Yearly need: 200,000. This cover closes the underside of a micro servo, protects its circuit board and takes the heads of the case screws. Use the base as z = 0 and the middle of the case as x = y = 0.

The case above meets it at z = 6.5, with an outline of 13 x 28 and R1.2 corners. Locating legs hang from that case, with their outer faces at x = ±5.45 and their ends toward the screws at y = ±11.15. The board is 25 x 10.5 x 0.8, notched at its corners to R1.6 about the screws, with its underside at z = 2.2. Solder ends reach down to z = 1.5. Under the board, an area of 9.5 x 10.5 centred on y = 0.4 needs 1.4 of free height.

Four 1.4 screws stand at (±5.1, ±12.6). Their heads, 2.7 across and 1.16 high, must not stand below the base, and their seats lie at z = 1.3. At the +y end a rubber grommet needs the lower half of a 5.8 x 3 opening, R0.8, centred on z = 6.5.

The cover is a shallow tray that carries screw clamping and little else. I mould it in PA6 with a 1 mm floor and walls, drafted by 0.6 degrees from the joint.

Each corner has a solid post, which passes the clamping force straight to the case above. The screw heads sit in open corner recesses, 0.14 mm inside the base. Their 1.55 mm holes clear the 1.4 mm screws.

The inside is 11 mm wide at the rim, so the hanging legs enter with 0.05 mm a side and locate the cover. Corner ledges stop at z = 2.0, which is 0.2 below the board. They catch it if it is pushed down, but don't clamp it against its solder joints.

A sump 0.3 deep gives 1.5 mm under the middle of the board and leaves 0.7 mm of floor. The mould is fed through the base. The gate's pip lies in a dimple 0.2 deep, so it can't stand proud.

The part in build123d (millimetres):

```python
"""Bottom cover. Tray round the board, with a recess for each screw head; z = 0 is the base."""

from build123d import *

CASE_W = 13
CASE_L = 28
CORNER_R, WALL, DRAFT = 1.2, 1, 0.6
SEAM_Z = 6.5
INSIDE_R = 0.3
LEAD_IN, FLARE = 0.3, 0.2  # length of a lead-in, and its width a side
BASE_R, SEAM_CHAMFER = 1, 0.12
FLOOR_T, SUMP_W, SUMP_L, SUMP_Y, SUMP_DEPTH = 1, 10, 11, 0.4, 0.3  # the sump clears the parts under the board
DIMPLE_D, DIMPLE_Y, DIMPLE_DEPTH, GATE_D = 2.8, -8, 0.2, 0.7  # a pin gate tears off inside its dimple
SCREW_INSET, SCREW_SEAT_Z, RECESS_R = 1.4, 1.3, 1.5
SCREW_HOLE_D = 1.55
POST_R = 1.4
SCREW_X, SCREW_Y = CASE_W / 2 - SCREW_INSET, CASE_L / 2 - SCREW_INSET
CORNERS = [(-1, -1), (1, 1), (1, -1), (-1, 1)]
SCREWS = [(i * SCREW_X, j * SCREW_Y) for i, j in CORNERS]
MOTOR_L = 15
MOTOR_Z = 18
BOARD_T = 0.8
BOARD_TOP = MOTOR_Z - MOTOR_L
BOARD_Z = BOARD_TOP - BOARD_T
LEDGE_R = 2.3
LEDGE_GAP = 0.2
NOTCH_W, NOTCH_H, NOTCH_R = 5.8, 3, 0.8
ON_BASE = (Align.CENTER, Align.CENTER, Align.MIN)
HANGING = (Align.CENTER, Align.CENTER, Align.MAX)


def level(z):
    return Plane.XY.offset(z)


def top_edges(builder):
    return builder.faces().sort_by(Axis.Z)[-1].outer_wire().edges()


def drafted(outline, height, z=0, edge_r=0):
    """The outline raised from the level z (sunk, if height is negative), narrowing by the draft to a rounded end."""
    neutral = Plane((0, 0, z), z_dir=(0, 0, height))
    with BuildPart(mode=Mode.PRIVATE) as prism:
        extrude(Pos(0, 0, z) * outline, amount=abs(height), dir=neutral.z_dir)
        draft(prism.faces().filter_by(Plane.XY, reverse=True), neutral, DRAFT)
        if edge_r:
            fillet(prism.faces().sort_by(Axis(neutral.origin, neutral.z_dir))[-1].edges(), edge_r)
    return prism.part


def lead_in(d, upward=True):
    """The mouth of a bore that runs up (or down) from z = 0."""
    wide, narrow = d / 2 + FLARE, d / 2
    if upward:
        return Cone(wide, narrow, LEAD_IN, align=ON_BASE, mode=Mode.SUBTRACT)
    return Cone(narrow, wide, LEAD_IN, align=HANGING, mode=Mode.SUBTRACT)


def corners_outline(r):
    """Four corner patches, each rounded by r about its screw."""
    with BuildSketch(mode=Mode.PRIVATE) as outline:
        with Locations([(i * (SCREW_X + 2), j * (SCREW_Y + 2)) for i, j in CORNERS]):
            RectangleRounded(2 * (r + 2), 2 * (r + 2), r)
    return outline.sketch


def room_outline(inset=0):
    """The inside of a shell at its rim, between the four screw posts."""
    with BuildSketch(mode=Mode.PRIVATE) as outline:
        Rectangle(CASE_W - 2 * (WALL + inset), CASE_L - 2 * (WALL + inset))
        add(corners_outline(POST_R + inset), mode=Mode.SUBTRACT)
    return outline.sketch


with BuildPart() as cover:
    with BuildSketch(level(SEAM_Z)):
        RectangleRounded(CASE_W, CASE_L, CORNER_R)
    extrude(amount=-SEAM_Z, taper=DRAFT)
    fillet(cover.faces().sort_by(Axis.Z)[0].edges(), BASE_R)
    chamfer(top_edges(cover), SEAM_CHAMFER)
    add(drafted(room_outline(), FLOOR_T - SEAM_Z, SEAM_Z, INSIDE_R), mode=Mode.SUBTRACT)
    with BuildSketch(level(FLOOR_T)):
        with Locations((0, SUMP_Y)):
            RectangleRounded(SUMP_W, SUMP_L, CORNER_R / 2)
    extrude(amount=-SUMP_DEPTH, taper=30, mode=Mode.SUBTRACT)
    # ledges just short of the board's corners
    with BuildSketch(level(FLOOR_T)):
        add(corners_outline(LEDGE_R))
        Rectangle(CASE_W - WALL, CASE_L - WALL, mode=Mode.INTERSECT)
    extrude(amount=BOARD_Z - LEDGE_GAP - FLOOR_T)
    extrude(corners_outline(RECESS_R), amount=SCREW_SEAT_Z, mode=Mode.SUBTRACT)
    with Locations([(x, y, SCREW_SEAT_Z) for x, y in SCREWS]):
        Cylinder(SCREW_HOLE_D / 2, SEAM_Z, align=ON_BASE, mode=Mode.SUBTRACT)
        lead_in(SCREW_HOLE_D)
    # the gate's dimple, with the pip that the gate leaves
    with Locations((0, DIMPLE_Y)):
        Cylinder(DIMPLE_D / 2, DIMPLE_DEPTH, align=ON_BASE, mode=Mode.SUBTRACT)
    with Locations((0, DIMPLE_Y, DIMPLE_DEPTH)):
        Cylinder(GATE_D / 2, DIMPLE_DEPTH / 2, align=HANGING)
    with BuildSketch(Plane.XZ.offset(-CASE_L / 2)):
        with Locations((0, SEAM_Z)):
            RectangleRounded(NOTCH_W, NOTCH_H, NOTCH_R)
    extrude(amount=2 * WALL, mode=Mode.SUBTRACT)

result = cover.part
```
